This is the pressure shell of a DN100 shut-off valve, clamped between two pipe flanges. Datum: pipe axis crossing the stem axis, z up the stem.

- Pipes: EN 1092 PN16, 52 mm between faces, 8 x M16 on 180 mm straddling the stem. Each flange is screwed on from its own side.
- Rubber seat: its channel is 40 mm wide with a 116 mm floor; its side walls reach 134 mm diameter.
- Three stem bushes, 20 mm outside and 15 long, start at z = -74, 59 and 137. A stem O-ring seals in a 20 mm bore at z = 158.
- Stem retainer: underside at z = 163, two M3 screws 26 mm apart across the pipe.
- Bottom plug: M22 x 1.5, 14 long, with a 27 mm sealing ring seated at z = -100.
- Drive at z = 170: ISO 5211 F05, 35 mm recess, four M6 studs on 50 mm, at 45° to the pipe, with nuts below.

It holds 16 bar (24 on test), 6.7 kN at each bush beside the disc and 127 Nm from a jammed drive. It stands outdoors. We need 3,000 a year.

The shell needs thick lugs, a long neck and many machined seats, so I cast it in ductile iron in sand and machine the fits. The mould parts across the pipe at mid-length, with 1.5° draft both ways.

The lugs are 45 mm long and tapped right through. Each pipe flange can therefore use 22.5 mm of thread, 1.4 times the screw's diameter. Raised faces of 151 mm make up the 52 mm and stay inside the screws.

Between the lugs, the 153 mm ring leaves 18.5 mm of iron around the 116 mm floor of the seat's channel at mid-length. A 134 mm recess on each face takes the seat's side walls and leaves 8.4 mm. Hoop stress there on test is about 2.4 × 67 / 8.4 = 19 MPa.

One 20 mm bore serves all three bushes and the O-ring, so they line up. The neck is 29 x 32 mm, which leaves 4.5 mm beside that bore. It ends in a 65 mm flange, 10 mm thick, with 6.6 mm through holes so the nuts go on from below. A coating protects the iron; the fits are masked.

The model, in FreeCAD:

```python
"""Body."""

import math

import FreeCAD as App
import Part
from FreeCAD import Vector

FACE_TO_FACE, RING_D, RAISED_D, CAST_DRAFT = 52, 153, 151, 1.5  # EN 558 series 20
LUGS, LUG_CIRCLE, LUG_THREAD, LUG_D, LUG_LENGTH = 8, 180, 16, 28, 45  # EN 1092 PN16 DN100
NECK_X, NECK_Y, NECK_R, WEB_Z, PAD_Z = 29, 32, 7, (-94, 90), (114, 144)
FOOT_X, FOOT_R, FOOT = 33, 4, 106
TOP, TOP_D, TOP_T = 170, 65, 10
F05_CIRCLE = 50
F05_RECESS = 35
TONGUE_D, TONGUE_W = 116, 40
SEAT_D = 134
STEM_BORE = 20
LEAD_IN = 30
BORE_MOUTH = 21.4
RETAINER_Z = 163
RETAINER_PITCH = 26
PLUG_THREAD = 22
PLUG_SEAT = -100
PLUG_SEAT_D = 28
SMALL_TAP = (7, 9)

ORIGIN, X, Y, Z = Vector(0, 0, 0), Vector(1, 0, 0), Vector(0, 1, 0), Vector(0, 0, 1)


def polar(r, angle):
    return r * math.cos(math.radians(angle)), r * math.sin(math.radians(angle))


LUG_ANGLES = [(i + 0.5) * 360 / LUGS for i in range(LUGS)]
F05_HOLES = [polar(F05_CIRCLE / 2, angle) for angle in range(45, 360, 90)]
RETAINER_SCREWS = [(0, side * RETAINER_PITCH / 2) for side in (-1, 1)]


def cylinder(d, z0, z1):
    return Part.makeCylinder(d / 2, z1 - z0, Vector(0, 0, z0))


def cone(d, z0, z1, draft):
    """A boss or cored hole, d across at z0 and narrowing toward z1."""
    height = abs(z1 - z0)
    way = Z if z1 > z0 else -Z
    return Part.makeCone(d / 2, d / 2 - height * math.tan(math.radians(draft)), height, Vector(0, 0, z0), way)


def drilled(d, z0, z1):
    """A blind hole from z0 to z1, with the point of a 140 degree drill."""
    point = d / 2 * math.tan(math.radians(20))
    way = Z if z1 > z0 else -Z
    hole = Part.makeCylinder(d / 2, abs(z1 - z0), Vector(0, 0, z0), way)
    return hole.fuse(Part.makeCone(d / 2, 0, point, Vector(0, 0, z1), way))


def mouth(bore, across, z, way):
    """The lead-in of a bore that runs from z along that way."""
    return cone(across, z, z + way * (across - bore + 0.2) / 2 / math.tan(math.radians(LEAD_IN)), LEAD_IN)


def oblong(width, length, radius, z):
    """The outline of a rectangle with round corners."""
    x, y = width / 2, length / 2
    cx, cy = x - radius, y - radius
    k = radius * math.sqrt(0.5)

    def line(a, b):
        return Part.LineSegment(Vector(*a, z), Vector(*b, z)).toShape()

    def arc(a, b, c):
        return Part.Arc(Vector(*a, z), Vector(*b, z), Vector(*c, z)).toShape()

    return Part.Wire([
        line((x, -cy), (x, cy)),
        arc((x, cy), (cx + k, cy + k), (cx, y)),
        line((cx, y), (-cx, y)),
        arc((-cx, y), (-cx - k, cy + k), (-x, cy)),
        line((-x, cy), (-x, -cy)),
        arc((-x, -cy), (-cx - k, -cy - k), (-cx, -y)),
        line((-cx, -y), (cx, -y)),
        arc((cx, -y), (cx + k, -cy - k), (x, -cy)),
    ])


def neck(width, radius, z0, z1):
    """Drafted both ways from the parting at x = 0."""
    side = NECK_Y / 2 - width / 2 * math.tan(math.radians(CAST_DRAFT))
    points = [(width / 2, -side), (width / 2, side), (0, NECK_Y / 2), (-width / 2, side), (-width / 2, -side), (0, -NECK_Y / 2)]
    points.append(points[0])
    section = Part.Face(Part.makePolygon([Vector(x, y, z0) for x, y in points]))
    prism = section.extrude(Vector(0, 0, z1 - z0))
    corners = [e for e in prism.Edges if e.BoundBox.ZLength > 1 and abs(e.CenterOfMass.x) > 1]
    return prism.makeFillet(radius, corners)


def ring_outline(x):
    """The drafted outline of the ring and its lugs at x, with 2 mm fillets at the parting."""
    inset = x * math.tan(math.radians(CAST_DRAFT))
    ring_r, lug_r, fillet_r = RING_D / 2 - inset, LUG_D / 2 - inset, 2 + inset
    # the fillets keep their centres along the draft
    centre_r, centre_v = RING_D / 2 + 2, LUG_D / 2 + 2
    centre_u = math.sqrt(centre_r ** 2 - centre_v ** 2)
    slope = math.degrees(math.asin(centre_v / centre_r))
    ring_u, ring_v = polar(ring_r, slope)
    mid_u, mid_v = polar(fillet_r, 135 - slope / 2)
    mid_u, mid_v = centre_u + mid_u, centre_v - mid_v
    lug_u = LUG_CIRCLE / 2

    edges = []
    for angle in LUG_ANGLES:
        c, s = polar(1, angle)

        def at(u, v):
            return Vector(x, u * c - v * s, u * s + v * c)

        edges += [
            Part.Arc(at(ring_u, -ring_v), at(mid_u, -mid_v), at(centre_u, -lug_r)).toShape(),
            Part.LineSegment(at(centre_u, -lug_r), at(lug_u, -lug_r)).toShape(),
            Part.Arc(at(lug_u, -lug_r), at(lug_u + lug_r, 0), at(lug_u, lug_r)).toShape(),
            Part.LineSegment(at(lug_u, lug_r), at(centre_u, lug_r)).toShape(),
            Part.Arc(at(centre_u, lug_r), at(mid_u, mid_v), at(ring_u, ring_v)).toShape(),
            Part.Arc(at(ring_u, ring_v), at(*polar(ring_r, 180 / LUGS)), at(*polar(ring_r, 360 / LUGS - slope))).toShape(),
        ]
    return Part.Wire(edges)


def drafted_block(width, z, height, side):
    """A block from the parting at x = 0 toward that side, narrowing all round."""
    inset = height * math.tan(math.radians(CAST_DRAFT))
    block = Part.makeWedge(
        -width / 2, 0, z[0], z[0] + inset, -width / 2 + inset,
        width / 2, height, z[1], z[1] - inset, width / 2 - inset,
    )
    return block.rotated(ORIGIN, Z, -90 * side)


def body_casting():
    half = Part.makeLoft([ring_outline(0), ring_outline(LUG_LENGTH / 2)], True, True)
    half = half.fuse(cone(RAISED_D, LUG_LENGTH / 2, FACE_TO_FACE / 2, CAST_DRAFT).rotated(ORIGIN, Y, 90))  # raised face
    half = half.fuse(drafted_block(64, WEB_Z, NECK_X / 2, 1))  # webs between the lugs that straddle the stem
    casting = half.fuse(half.mirror(ORIGIN, X)).removeSplitter()
    casting = casting.fuse(neck(NECK_X, NECK_R, 0, TOP - TOP_T)).removeSplitter()
    blend = Part.makeLoft([
        oblong(NECK_X + 5, NECK_Y + 5, NECK_R + 2.5, WEB_Z[1] - 1),
        oblong(NECK_X - 3, NECK_Y - 3, NECK_R - 1.5, WEB_Z[1] + 3),
    ], True, True)
    blend = blend.common(Part.makeBox(NECK_X, 2 * NECK_Y, TOP, Vector(-NECK_X / 2, -NECK_Y, 0)))
    casting = casting.fuse(blend).removeSplitter()
    casting = casting.fuse(neck(FOOT_X, FOOT_R, -FOOT, 0)).removeSplitter()
    casting = casting.fuse(cylinder(TOP_D, TOP - TOP_T, TOP)).removeSplitter()
    casting = casting.fuse(drafted_block(NECK_Y, PAD_Z, NECK_X / 2, -1))  # pad for the rating plate
    return casting.removeSplitter()


body = body_casting()

body = body.cut(Part.makeCylinder(TONGUE_D / 2, FACE_TO_FACE + 2, Vector(-FACE_TO_FACE / 2 - 1, 0, 0), X))
for side in (-1, 1):
    body = body.cut(Part.makeCylinder(SEAT_D / 2, (FACE_TO_FACE - TONGUE_W) / 2 + 1, Vector(side * TONGUE_W / 2, 0, 0), X * side))

for angle in LUG_ANGLES:
    y, z = polar(LUG_CIRCLE / 2, angle)
    body = body.cut(Part.makeCylinder(LUG_THREAD / 2, FACE_TO_FACE, Vector(-FACE_TO_FACE / 2, y, z), X))

body = body.cut(cylinder(STEM_BORE, -FOOT - 1, TOP + 1))
body = body.cut(cylinder(F05_RECESS, RETAINER_Z, TOP + 1))
for x, y in F05_HOLES:
    body = body.cut(Part.makeCylinder(6.6 / 2, TOP_T, Vector(x, y, TOP - TOP_T)))
body = body.cut(mouth(STEM_BORE, BORE_MOUTH, RETAINER_Z, -1))

for x, y in RETAINER_SCREWS:
    for hole in (cylinder(3, RETAINER_Z - SMALL_TAP[0], RETAINER_Z), drilled(2.5, RETAINER_Z, RETAINER_Z - SMALL_TAP[1])):
        body = body.cut(hole.translated(Vector(x, y, 0)))

body = body.cut(cylinder(PLUG_SEAT_D, -FOOT - 1, PLUG_SEAT))
body = body.cut(cylinder(PLUG_THREAD, PLUG_SEAT, PLUG_SEAT + 15))
body = body.cut(drilled(20.5, PLUG_SEAT, PLUG_SEAT + 20))

result = body.removeSplitter()
Part.show(result)
```
